Operators of our engraving machine set the tool's pressure by hand, by squeezing a spring. I need the piece that they turn.

Heights count from the top face of the tool slide. A fixed M6 stud stands up through the slide, threaded from there to its tip at +17 mm. Round it, in an 11 mm pocket with a small lead-in, sits a spring of 10 mm outside and 8.2 mm bore, which pushes up with at most 12 N. Your piece holds the spring down. Its underside works between +10 mm (soft) and 0, where it must bear on the slide itself and lock it to the stud for milling.

The tool block beside it rises to +11 mm, so fingers have to grip above that. Up to +12 mm, stay within 11 mm of the stud's axis. Clean hands, some metal dust; 400 a year.

A long thumb nut answers this: turned and knurled from aluminium bar, tapped M6 from below, and anodised black. The spring loads it with only 12 N, but locking loads it more: 0.3 N m from the fingers draws an M6 thread up to about 250 N. Over the 35 mm² of metal round the thread in the neck that is 7 MPa, so aluminium is strong enough.

The stud fixes the thread's depth. With the underside on the slide, the stud reaches 17 mm into the knob; the thread is 19 mm deep, so the knob seats before the stud bottoms. At +10 mm, 7 mm of thread still hold.

At the foot is a flange of 14 mm diameter, 3 mm thick. It covers the spring, and it is wider than the 11 mm pocket, so it lands on the slide when the knob is screwed down for milling. It stays well inside the 11 mm radius.

Above it a 9 mm neck leads up to the 11 mm grip, which begins 18 mm up and ends at 28 mm. Even in the lowest position the grip stands clear above the tool block. A straight knurl of 0.8 mm pitch runs round it from 18.5 to 27 mm up, in 43 grooves 0.3 mm deep. The 0.3 N m for locking is 55 N round an 11 mm grip. On smooth anodising, with a friction of about 0.4, thumb and finger would have to pinch with nearly 70 N, more than many fingertips can; the ridges hold with less.

The model, in build123d:

```python
"""Pressure knob, drawn upright with its underside at z = 0. Sets the tool's pressure from 3 to 14 N, including the little that a counterbalance spring leaves of the slide's weight, and each mm of float, as the work lifts the slide, adds 1.7; screwed right down onto the slide it locks the float for milling."""

import math
from build123d import *

FLOAT = 4
SLIDE_Z = (250, 299)
STUD_D = 6
KNOB_Z = SLIDE_Z[1] + FLOAT
KNOB_TOP = 331
KNOB_THREAD = 19
GRIP_D = 11
KNURL_PITCH = 0.8
KNURL_DEPTH = 0.3
KNURL_Z = (18.5, 27)
PITCH = {2.5: 0.45, 3: 0.5, 4: 0.7, 5: 0.8, 6: 1, 8: 1.25}


def outline(corners, mode=Mode.ADD):
    """A polygon in the open sketch; a third number rounds that corner."""
    with BuildSketch() as shape:
        Polygon(*[c[:2] for c in corners], align=None)
        for x, y, radius in (c for c in corners if len(c) > 2):
            fillet(shape.vertices().sort_by_distance((x, y, 0))[0], radius)
    add(shape.sketch, mode=mode)


def turned(profile, places=(Location(),), mode=Mode.ADD):
    """Revolves corners (diameter, height) about z, at each place."""
    with BuildPart() as solid:
        with BuildSketch(Plane.XZ):
            outline([(c[0] / 2, *c[1:]) for c in profile])
        revolve(axis=Axis.Z)
    with Locations(*places):
        add(solid.part, mode=mode)


def hole(places, *steps, lead=0, point=False):
    """A stepped hole from each place downward; each step is (diameter, depth reached)."""
    first, (last, floor) = steps[0][0], steps[-1]
    profile, top = [(0, 0)] + ([(first + 2 * lead, 0)] if lead else []), lead
    for d, depth in steps:
        profile += [(d, -top), (d, -depth)]
        top = depth
    turned(profile + [(0, -floor - point * last / 2 / math.tan(math.radians(59)))], places, Mode.SUBTRACT)


def tapped(places, d, depth, through=False, pitch=None):
    """A thread at its major diameter; a blind one has its core drilled three pitches further."""
    pitch = pitch or PITCH[d]
    hole(places, (d, depth), *([] if through else [(d - pitch, depth + 3 * pitch)]), point=not through)


top = KNOB_TOP - KNOB_Z
with BuildPart() as knob:
    turned([(0, 0), (14, 0), (14, 3), (9, 3), (9, top - 11), (GRIP_D, top - 10), (GRIP_D, top - 0.5), (GRIP_D - 1, top), (0, top)])
    tapped([Rot(180, 0, 0)], STUD_D, KNOB_THREAD)
    with BuildSketch(Plane.XY.offset(KNURL_Z[0])):  # straight knurl, in 90 degree grooves
        with PolarLocations(GRIP_D / 2, round(math.pi * GRIP_D / KNURL_PITCH)):
            RegularPolygon(KNURL_DEPTH, 4)
    extrude(amount=KNURL_Z[1] - KNURL_Z[0], mode=Mode.SUBTRACT)

result = knob.part
```
